Two posts carry a touch screen that users tilt by hand. Each holds a bought friction insert, 16 mm in diameter, 19 mm long, knurled, giving 3 N m. Its axis must lie 52 mm above the sheet-metal plate on which the post stands. The plate is 3 mm thick and has 5.5 mm holes, 12 mm to each side of the axis.

The post also ends the tilt, at 10 degrees either way from the middle. For this the screen's bracket has a 9.5 mm hole, 13 mm from the axis and straight above it in the middle position. The bracket is 4.8 mm thick, and its near face is 10 mm from the post. Allow for 300 N there when somebody shoves the screen past its end. The posts are in plain view. Make 1,200 a year.

For the end stop I use a hardened pin in the post that reaches into the bracket's hole. Its size follows from the tilt: 9.5 − 2 × 13 × sin 10° = 5 mm.

The post is milled from 19.05 mm flat bar in 6061, as thick as the insert is long. It tapers from a 40 mm foot to a round head of 18 mm radius. That head leaves 2.5 mm of metal outside the pin's hole, and as much between pin and insert.

The pin sits 15 mm deep. A force of 300 N, 12.4 mm off the face, presses the hole's wall with about 36 MPa, far below yield. The insert's bore runs right through, chamfered at both ends for pressing in.

Two M5 threads, 12 mm deep, in the foot take screws from under the plate, so none shows. Black powder coat finishes the outside, with the fits masked.

CAD program (CadQuery, mm):

```python
"""Hinge post. Lies flat, with its foot on y = 0."""

import math
import cadquery as cq

ROOF_H = -46
HINGE_H = 6
HINGE_POST_T = 19.05
HINGE_POST_R = 18
HINGE_POST_FOOT = 40
HINGE_POST_PITCH = 24
INSERT_D = 16
STOP_R, STOP_PIN, STOP_SEAT = 13, (5, 30), 15  # a hardened pin in each post ends the tilt
TAP_DRILL = {3: 2.5, 4: 3.3, 5: 4.2, 6: 5, 8: 6.8, 10: 8.5}


def eye_tab(width, height, r, t):
    """A flange or a post that tapers from its foot to a round head about (0, height)."""
    angle = math.atan2(-height, width / 2) + math.acos(r / math.hypot(width / 2, height))
    touch_x, touch_y = r * math.cos(angle), height + r * math.sin(angle)
    return (
        cq.Workplane("XY")
        .moveTo(-touch_x, touch_y)
        .lineTo(-width / 2, 0)
        .lineTo(width / 2, 0)
        .lineTo(touch_x, touch_y)
        .threePointArc((0, height + r), (-touch_x, touch_y))
        .close()
        .extrude(t)
    )


def tapped(points, d, depth):
    """Blind threads up from the foot and the drilled holes under them."""
    foot = cq.Workplane("XZ").pushPoints(points)
    thread = foot.circle(d / 2).extrude(-depth)
    drill = cq.Workplane("XZ").pushPoints(points).circle(TAP_DRILL[d] / 2).extrude(-(depth + 0.5 * d))
    return thread.union(drill)


height, t = HINGE_H - ROOF_H, HINGE_POST_T

post = eye_tab(HINGE_POST_FOOT, height, HINGE_POST_R, t)
post = post.cut(cq.Workplane("XY").center(0, height).circle(INSERT_D / 2).extrude(t))
post = post.faces("<Z or >Z").edges(cq.selectors.RadiusNthSelector(0)).chamfer(0.5)

post = post.cut(tapped([(s * HINGE_POST_PITCH / 2, t / 2) for s in (-1, 1)], 5, 12))

stop = cq.Workplane("XY", origin=(0, height + STOP_R, 0))
post = post.cut(stop.circle((STOP_PIN[0] - 0.02) / 2).extrude(STOP_SEAT))
post = post.cut(stop.circle((STOP_PIN[0] - 0.2) / 2).extrude(STOP_SEAT + 1))

result = post
```
